- The idle-side pivot of a light cover on a rover; a servo drives the cover's other hinge.
- Datum: the hinge block's face, z into the block, mm.
- Block: nylon, with a blind hole 6.3 mm in diameter and 12.5 deep.
- Leaf: aluminium, 8 wide, from z -8.5 to -0.5, with a 5.05 mm hexagonal hole through it.
- The leaf must turn the pin, and must not rub on the block.
- Swing: up to 165°, slow, a few times per mission.
- Load: about 25 N across the pin if the cover jams.
- Rain and grit, no lubrication.
- 80 a year.

Wear should happen where the bearing is longest, which is the block's 12 mm and not the leaf's 8. So the pin turns with the leaf: its hexagon, 5 mm across flats and 8 long, fills the leaf's hole.

Stock 6 mm ground bar in 303 stainless gives the running surface as bought and resists rust in a wet, unlubricated hole. The hexagon measures 5.8 mm over its corners, so it can be milled from the same bar.

The round part starts 0.5 mm outside the block. Its shoulder bears on the leaf, which keeps the pin from sliding further through. It ends 12 mm deep with a 0.3 mm chamfer, clear of the hole's floor. 25 N at 10 mm bends the hexagon, its weakest section, with only 19 MPa, so the bar size follows the hole and not the load.

CAD program (build123d, mm):

```python
"""Hinge pin."""

from functools import cache
from build123d import *

LEAF_W = 8
HINGE_PIN, HINGE_HEX, HINGE_DEPTH = 6, 5, 12


def outline(*points, plane=Plane.XY):
    """A polygon; a third number rounds that corner."""
    with BuildSketch(plane) as sketch:
        Polygon(*[p[:2] for p in points], align=None)
        for p in points:
            if len(p) > 2 and p[2]:
                fillet(sketch.vertices().sort_by_distance((*p[:2], 0))[0], p[2])
    return sketch.sketch


def section(*points):
    """Half of a turned piece, as (radius, z)."""
    return outline(*points, plane=Plane.XZ)


def level(z):
    return Plane.XY.offset(z)


@cache
def make_hinge_pin():
    """Its hexagon sits in the leaf, its round end turns in the block."""
    r = HINGE_PIN / 2
    with BuildPart() as pin:
        revolve(section((0, -0.5), (r, -0.5), (r, HINGE_DEPTH - 0.3), (r - 0.3, HINGE_DEPTH), (0, HINGE_DEPTH)), Axis.Z)
        with BuildSketch(level(-0.5)):
            RegularPolygon(HINGE_HEX / 2, 6, major_radius=False)
        extrude(amount=-LEAF_W)
    return pin.part


result = make_hinge_pin()
```
